In a prosthetic hand, a polished steel worm swings the finger shaft through 44 degrees by way of this toothed sector, which is also half of a slip clutch. Datum: shaft axis, and the plane across it through the worm's axis; mm.

- Worm: single start, right-handed, module 1, 12 pitch diameter, axis 22 from the shaft. Ratio 32:1.
- Steel cone on the shaft: 1:5, 14.5 at its big end, 4.45 to one side of the plane.
- On the other side, washer, spring and nut (18 across, 3.96 high) start at the plane and press with 1,000 N. The clutch slips at about 9 N m.
- Neighbouring hubs leave 8.9 along the shaft.
- Tooth load up to 630 N.
- If the clutch slips, the teeth must stay in mesh. The case offers a ledge 12 below the axis and an upright face 6.5 ahead of it.
- The shop's hobbing machine cuts only straight-faced gears.
- One piece for both hands, 400 a year. Worm and cone aren't mirrored from one hand to the other.

Against a polished steel worm and a steel cone, phosphor bronze slides without seizing, so the one material suits teeth and clutch.

The 44 degrees need only six of 32 teeth; the rest of the wheel is left out. The rim is 8 mm wide and hollowed to the worm's curve, so the teeth touch along a line. If a single tooth took all 630 N, its root would see about 630 / (8 × 1 × 0.37) = 210 MPa. Hard-drawn CuSn8 yields at about 300 MPa and holds; cast or annealed phosphor bronze can yield below 210, so the bar must be hard-drawn.

The hub is only 4 mm thick and ends at the worm's plane. Washer, spring and nut then fit beside it within the rim's width. Its tapered bore is 0.03 mm smaller than the cone, and the spring draws it into place.

Throat and cone are turned in one set-up and the outline is milled. Since the shop's hobbing machine can't cut the throat, each gap is milled in layers with a small saw on a dividing head.

Flats on the fan and heel land on the case's ledge and face, and so keep the teeth in mesh. Since neither worm nor cone is mirrored, the sector fits both hands the same way round.

The model, in CadQuery:

```python
"""Sector. The middle of its fan lies on +x; the clutch's washer sits on its +z side."""

import math
import cadquery as cq

PIVOT_BUSH = (6, 8, 4, 12, 1)
BUSH_FLANGE_T = PIVOT_BUSH[4]
END_PLAY = 0.1
FINGER_AXIS = (-21, 94.5)
SHUT, OPEN = -5.9, 38  # travel of the fingers in degrees, from a pose with the tips nearly shut: the pads meet, or stand 98 apart
OVERRUN = 3  # crank and sector could turn so much further than SHUT, so the whole force goes into the pads
NEAR_Y = -27
FAR_Y = 20
FINGER_W = 9
HUB_R = 6.5
INDEX_Y = NEAR_Y + BUSH_FLANGE_T + END_PLAY + FINGER_W / 2
FINGER_PITCH = (FAR_Y - BUSH_FLANGE_T - END_PLAY - FINGER_W / 2 - INDEX_Y) / 2
GRIP_FACE = [(88, -3, 6), (69.5, 6.5, 6), (34, 5, 12)]  # index and middle finger share it, and the slope of their pads
FINGERS = {  # corners from the back of the root, round the tip, to the front of the root
    "Index": [(31, 18, 6), (71, 18.5, 8), (100.5, -0.5, 2.5), (97, -4.5, 3), *GRIP_FACE],
    "Middle": [(31, 18, 6), (74.5, 19.5, 8), (104.5, 1, 2.5), (100, -5, 3), *GRIP_FACE],
    "Ring": [(30, 18.5, 6), (67.5, 20.5, 8), (94.5, 8, 2.5), (92, 3.5, 3), (85.5, 3, 6), (66.5, 6.4, 6), GRIP_FACE[-1]],
    "Little": [(29, 17, 6), (55.5, 20, 8), (78, 13.5, 2.5), (76, 8.5, 3), (70.5, 7.5, 6), (55, 9.5, 6), (31, 6, 12)],
}
FINGER_Y = {name: INDEX_Y + k * FINGER_PITCH for k, name in enumerate(FINGERS)}
POCKET_R = 2.2
PRESSURE_ANGLE = 20
WORM_M = 1
WORM_D = 12
WORM_BACKLASH = 0.1
WORM_LEAD = math.pi * WORM_M
SECTOR_Z, SECTOR_TEETH, SECTOR_R, SECTOR_W = 32, 6, 17.5, 8  # six teeth of a throated worm wheel
SECTOR_ANGLE, SECTOR_HUB_R, RIM_FROM = -12, 9.5, 10  # of its middle from the palm direction; from RIM_FROM on it has its whole width
SECTOR_HEEL, SECTOR_NOTCH = (-14.5, 0.5), -8  # the flat that is its open stop, below the finger axis: its end, with its radius, and its start
WORM_REACH = (WORM_M * SECTOR_Z + WORM_D) / 2
WORM_Y = FINGER_Y["Middle"] + FINGER_PITCH / 2
CONE_D = 14.5
CONE_TAPER = 1 / 5
SECTOR_HUB_W = 4
CONE_STRETCH = 0.03  # the sector's bore is so much smaller, and the spring draws it up to the worm's middle
LEDGE_Z = 82.5


def polar(r, angle, centre=(0, 0)):
    return centre[0] + r * math.cos(math.radians(angle)), centre[1] + r * math.sin(math.radians(angle))


def bearing(a, b):
    return math.degrees(math.atan2(b[1] - a[1], b[0] - a[0]))


def tangent(point, r, way, centre=(0, 0)):
    """Where a line from the point touches the circle; way = 1 on its left, seen from the centre."""
    return polar(r, bearing(centre, point) + way * math.degrees(math.acos(r / math.dist(centre, point))), centre)


def turned(point, angle):
    return polar(math.hypot(*point), bearing((0, 0), point) + angle)


CONE_Y = FINGER_Y["Middle"] + FINGER_W / 2
SECTOR_STEP = 360 / SECTOR_Z
GAP_ANGLES = [(k - SECTOR_TEETH / 2) * SECTOR_STEP for k in range(SECTOR_TEETH + 1)]


def cone_d(y):
    return CONE_D - CONE_TAPER * (y - CONE_Y)


def sector_blank():
    """Hub, fan and heels, alike on both sides.

    After the clutch has slipped, its own stops keep it in mesh: the fan's toe on the gear case's ledge, or the heel on its back.
    """
    shut, opened, end = SECTOR_ANGLE + SHUT - OVERRUN, SECTOR_ANGLE + OPEN, GAP_ANGLES[0]
    ledge, heel = LEDGE_Z - FINGER_AXIS[1], turned((HUB_R, SECTOR_HEEL[0]), -opened)
    half = [(*polar(SECTOR_R, end), 0), (*polar(ledge / math.sin(math.radians(shut + end)), end), 0), (*turned((HUB_R - 1, ledge), -shut), 0),
            (*turned((HUB_R, SECTOR_NOTCH), -opened), POCKET_R), (*heel, SECTOR_HEEL[1]), (*tangent(heel, SECTOR_HUB_R, -1), 0)]
    other_half = [(x, -y, r) for x, y, r in half[::-1]]
    blank = (
        cq.Workplane("XY")
        .polyline([c[:2] for c in half])
        .threePointArc((-SECTOR_HUB_R, 0), other_half[0][:2])
        .polyline([c[:2] for c in other_half])
        .threePointArc((SECTOR_R, 0), half[0][:2])
        .close()
        .extrude(SECTOR_W / 2, both=True)
    )
    for x, y, r in half + other_half:
        if r:
            blank = blank.edges(cq.selectors.NearestToPointSelector((x, y, 0))).fillet(r)
    return blank


def gap_section(h):
    """A tooth gap at h from the sector's middle: what the worm's thread sweeps there as the two roll on each other."""
    pitch_r, slope, rise = WORM_M * SECTOR_Z / 2, math.tan(math.radians(PRESSURE_ANGLE)), WORM_LEAD / (2 * math.pi)
    root, tip = (WORM_REACH - math.sqrt((WORM_D / 2 + k * WORM_M) ** 2 - h**2) for k in (1.25, 1))

    def flank(x, way):
        r = math.hypot(WORM_REACH - x, h)
        y = way * (WORM_LEAD / 4 + WORM_BACKLASH / 2 - (r - WORM_D / 2) * slope) + rise * math.atan2(h, WORM_REACH - x)
        meets = (pitch_r - x) / (way * slope * (WORM_REACH - x) / r + rise * h / r**2)
        return y, turned((x, meets), math.degrees((y - meets) / pitch_r))

    feet = [(root, flank(tip, way)[0]) for way in (-1, 1)]
    flanks = [[flank(tip + (SECTOR_R - tip) * k / 4, way)[1] for k in range(5)] for way in (-1, 1)]
    return (
        cq.Workplane("XY", origin=(0, 0, h))
        .polyline([flanks[0][0], *feet, flanks[1][0]])
        .spline(flanks[1])
        .lineTo(*flanks[0][-1])
        .spline(flanks[0][::-1])
        .close()
        .val()
    )


def tooth_gap():
    return cq.Solid.makeLoft([gap_section(k * (SECTOR_W / 4 + END_PLAY)) for k in range(-2, 3)])


def sector_bore(z):
    return cone_d(WORM_Y + z) - CONE_STRETCH


beside_rim = (
    cq.Workplane("XY")
    .box(2 * SECTOR_R, 2 * SECTOR_R, SECTOR_W, centered=(False, True, False))
    .translate((RIM_FROM - 2 * SECTOR_R, 0, SECTOR_HUB_W - SECTOR_W / 2))
)
bore = cq.Solid.makeCone(
    sector_bore(-SECTOR_W / 2) / 2, sector_bore(SECTOR_W / 2) / 2, SECTOR_W, pnt=cq.Vector(0, 0, -SECTOR_W / 2)
)
throat = cq.Solid.makeTorus(WORM_REACH, WORM_D / 2 - WORM_M).rotate(cq.Vector(0, 0, 0), cq.Vector(0, 0, 1), 180)

sector = sector_blank().cut(beside_rim).cut(cq.Workplane(obj=bore)).cut(cq.Workplane(obj=throat))

gap = cq.Workplane(obj=tooth_gap())
for angle in GAP_ANGLES:
    sector = sector.cut(gap.rotate((0, 0, 0), (0, 0, 1), angle))

result = sector
```
